- Needed: 400 a year, for the gear train of a small robot chassis.
- An idler that passes drive from a 28-tooth gear at 26.67 mm centres to a 50-tooth gear at 40.64 mm on its other side. Profile shifts of those gears: -0.14 and 0.04; hob module 1.25, 20 degrees.
- It turns at the speed of a 14-tooth motor pinion beyond the 28-tooth gear.
- Shaft: hexagon 9.54 mm across flats, 10.8 across corners.
- From the face of the first bearing, the mating teeth lie at 0.5 to 10 mm, and a spacer begins at 15 mm.
- That bearing's inner ring is 13.4 mm across; nothing may rub its outer ring.
- It enters the housing on its shaft, through a 22.24 mm bore.
- Worst torque 2.42 N m, up to 5,310 rpm, in grease.

Equal speed with the motor pinion fixes 14 teeth. A profile shift of 0.5 avoids undercut and fills both centres. The tips measure 21.25 mm, so the pinion goes through the bore on its shaft.

Each mesh carries 2.42 N m / 8.89 mm = 272 N. The hexagon bore, 9.65 mm across flats with 0.6 mm corner radii, leaves 2.3 mm of metal under the tooth roots, which is enough at this load in case-hardened 16MnCr5. The blank is turned, broached and then hobbed.

The part fills the 15 mm between bearing and spacer, so no further ring is needed. A boss 13 mm across and 0.5 mm high touches only the bearing's inner ring and keeps the wider teeth off the outer one. The bore's 0.8 mm chamfers open past the shaft's corners, so the pinion finds the hexagon easily.

The model, in CadQuery:

```python
"""Hex pinion."""

import math
import cadquery as cq

PINION = 14  # teeth
MODULE, PRESSURE_ANGLE, SHIFT = 1.25, 20, 0.5  # a standard metric hob, shifted to fill the inch centres
TOOTH_THINNING = 0.08
ROOT_R = 0.4
TOOTH_LEAD_IN = 0.6
BOSS_D, BOSS_H = 13, 0.5  # bears on a bearing's inner ring
HEX_PINION_L = 15
SMALL_HEX_BORE = 9.65
HEX_CORNER_R = 0.6
HEX_LEAD_IN = 0.8  # a bore's chamfer reaches past the corners of its shaft


def polar(radius, degrees):
    return radius * math.cos(math.radians(degrees)), radius * math.sin(math.radians(degrees))


def tip_d(teeth):
    return MODULE * (teeth + 2 + 2 * SHIFT)


def tooth_gap(teeth, face):
    """The gap that the hob leaves on +x: root fillets and involute flanks."""
    angle, pitch_r = math.radians(PRESSURE_ANGLE), MODULE * teeth / 2
    base_r, half_gap = pitch_r * math.cos(angle), MODULE * (math.pi / 4 - SHIFT * math.tan(angle)) + TOOTH_THINNING / 2
    depth = MODULE * (1.25 - SHIFT) - ROOT_R
    corner = half_gap - depth * math.tan(angle) - ROOT_R / math.cos(angle)

    def involute(radius):
        roll = math.acos(min(base_r / radius, 1))
        return half_gap / pitch_r + math.tan(roll) - roll - math.tan(angle) + angle

    root = []
    for k in range(13):
        along = depth / math.tan(angle) * (k / 12) ** 1.5
        grow = 1 + ROOT_R / math.hypot(along, depth)
        x, y = along * grow, pitch_r - depth * grow
        root.append((math.hypot(x, y), math.atan2(x, y) - (along - corner) / pitch_r))
    first, last = root[-1][0], tip_d(teeth) / 2 + 0.3
    flank = [root[-1]] + [(r, involute(r)) for r in (first + (last - first) * k / 6 for k in range(1, 7))]

    left_root, left_flank = ([polar(r, math.degrees(a)) for r, a in curve] for curve in (root, flank))
    right_root, right_flank = ([(x, -y) for x, y in reversed(curve)] for curve in (left_root, left_flank))
    return (
        cq.Workplane("XY")
        .moveTo(*left_root[0])
        .spline(left_root[1:], includeCurrent=True)
        .spline(left_flank[1:], includeCurrent=True)
        .lineTo(*right_flank[0])
        .spline(right_flank[1:], includeCurrent=True)
        .spline(right_root[1:], includeCurrent=True)
        .close()
        .extrude(face)
    )


def hex_bore(across_flats, length):
    return (
        cq.Workplane("XY")
        .polygon(6, across_flats / math.cos(math.radians(30)))
        .extrude(length)
        .edges("|Z")
        .fillet(HEX_CORNER_R)
    )


def gear_blank(teeth, face, bore, boss_d, boss_h):
    """A gear blank: the teeth stand on z = 0, the boss above them."""
    b, top, e = tip_d(teeth) / 2, face + boss_h, TOOTH_LEAD_IN
    mouth_r = bore / 2 + HEX_LEAD_IN  # the 45 degree mouths run on to the axis, where the bore clears them
    outline = [
        (0, mouth_r),
        (mouth_r, 0),
        (b - e, 0),
        (b, e),
        (b, face - e),
        (b - e, face),
        (boss_d / 2, face),
        (boss_d / 2, top),
        (mouth_r, top),
        (0, top - mouth_r),
    ]
    return cq.Workplane("XZ").polyline(outline).close().revolve(360, (0, 0), (0, 1))


def cut_gear(teeth, face, bore, boss_d, boss_h):
    """A spur gear with a hexagon bore and a tooth on +x."""
    gear = gear_blank(teeth, face, bore, boss_d, boss_h)
    gap = tooth_gap(teeth, face)
    for k in range(teeth):
        gear = gear.cut(gap.rotate((0, 0, 0), (0, 0, 1), (k + 0.5) * 360 / teeth))
    return gear.cut(hex_bore(bore, face + boss_h))


result = cut_gear(teeth=PINION, face=HEX_PINION_L - BOSS_H, bore=SMALL_HEX_BORE, boss_d=BOSS_D, boss_h=BOSS_H)
```
